- A mounting surface on top of a robot's forearm, to which the user clamps valves of up to 10 kg in all.
- It rests on four spacer sleeves, 18 mm in diameter, each with an M8 screw through it.
- Datum: the top of the rear pair. The front pair stands 475 mm ahead and 102 mm lower. All tops are level, and the sleeves of a pair are 64 mm apart.
- A cable clamp stands underneath, 45 to 125 mm ahead of the rear pair. Its screws reach up to 38 mm below the datum.
- The arm swings and brakes hard: count the valves as 300 N at mid-length.
- Welding dust and some spatter. 300 a year.

Level seats at different heights call for a strip with two bends. It lies flat for 32 mm from the rear screws, slopes down at 14°, and levels out again at the front pair. Above the cable clamp's front end it has dropped only 23 mm, which leaves 15 mm over the screws.

It is laser-cut from 6 mm 5052-H32, an alloy that bends without cracking at the 10 mm inside radius used here. Taken as a beam on its end screws, it sees 300 × 475 / 4 / (100 × 6² / 6) = 59 MPa, about a third of what the alloy yields at.

The strip is 100 mm wide and reaches 20 mm past the screws at each end. The only holes are four of 9 mm for M8. The long slope stays plain, since the valves are clamped on and their pattern isn't known.

The part in FreeCAD (millimetres):

```python
"""Valve rail."""

import math
import FreeCAD as App
import Part
from FreeCAD import Vector

CLEAR = {8: 9}
RAIL_POSTS = [(-140, 262), (335, 160)]
VALVE_W, VALVE_T, VALVE_PITCH = 100, 6, 64
VALVE_SLOPE, VALVE_LAND = 14, 32
VALVE_RUN = (RAIL_POSTS[0][1] - RAIL_POSTS[1][1]) / math.sin(math.radians(VALVE_SLOPE))
BEND_RADIUS, K_FACTOR = 10, 0.43
END, CORNER = 20, 8  # from the screws to the end of the rail, and the radius of its corners


def polar(radius, angle):
    """A vector in the xz plane, at an angle from z towards x."""
    return Vector(radius * math.sin(math.radians(angle)), 0, radius * math.cos(math.radians(angle)))


def arc(centre, radius, start, end):
    return Part.Arc(*[centre + polar(radius, a) for a in (start, (start + end) / 2, end)]).toShape()


def line(a, b):
    return Part.LineSegment(a, b).toShape()


allowance = math.radians(VALVE_SLOPE) * (BEND_RADIUS + K_FACTOR * VALVE_T)
inner, outer = BEND_RADIUS, BEND_RADIUS + VALVE_T
far = RAIL_POSTS[1][0] - RAIL_POSTS[0][0]

# The axes of the two bends: the first below the sheet, the second above it
first = Vector(VALVE_LAND - allowance / 2, -VALVE_W / 2, -BEND_RADIUS)
second = first + polar(inner + outer, VALVE_SLOPE) + polar(VALVE_RUN - allowance, VALVE_SLOPE + 90)

# The side view of the folded sheet
low_start = Vector(-END, -VALVE_W / 2, 0)
high_start = Vector(-END, -VALVE_W / 2, VALVE_T)
low_end = Vector(far + END, -VALVE_W / 2, second.z - outer)
high_end = Vector(far + END, -VALVE_W / 2, second.z - inner)
profile = Part.Wire([
    line(low_start, first + polar(inner, 0)),
    arc(first, inner, 0, VALVE_SLOPE),
    line(first + polar(inner, VALVE_SLOPE), second - polar(outer, VALVE_SLOPE)),
    arc(second, -outer, VALVE_SLOPE, 0),
    line(second - polar(outer, 0), low_end),
    line(low_end, high_end),
    line(high_end, second - polar(inner, 0)),
    arc(second, -inner, 0, VALVE_SLOPE),
    line(second - polar(inner, VALVE_SLOPE), first + polar(outer, VALVE_SLOPE)),
    arc(first, outer, VALVE_SLOPE, 0),
    line(first + polar(outer, 0), high_start),
    line(high_start, low_start),
])
shape = Part.Face(profile).extrude(Vector(0, VALVE_W, 0))

# The upright edges at both ends
corners = [e for e in shape.Edges if abs(e.Length - VALVE_T) < 1e-4 and e.BoundBox.ZLength > VALVE_T / 2]
shape = shape.makeFillet(CORNER, corners)

holes = [
    Part.makeCylinder(CLEAR[8] / 2, VALVE_T + 2, Vector(x, y, z - 1))
    for x, z in ((0, 0), (far, low_end.z))
    for y in (-VALVE_PITCH / 2, VALVE_PITCH / 2)
]
result = shape.cut(holes)
Part.show(result)
```
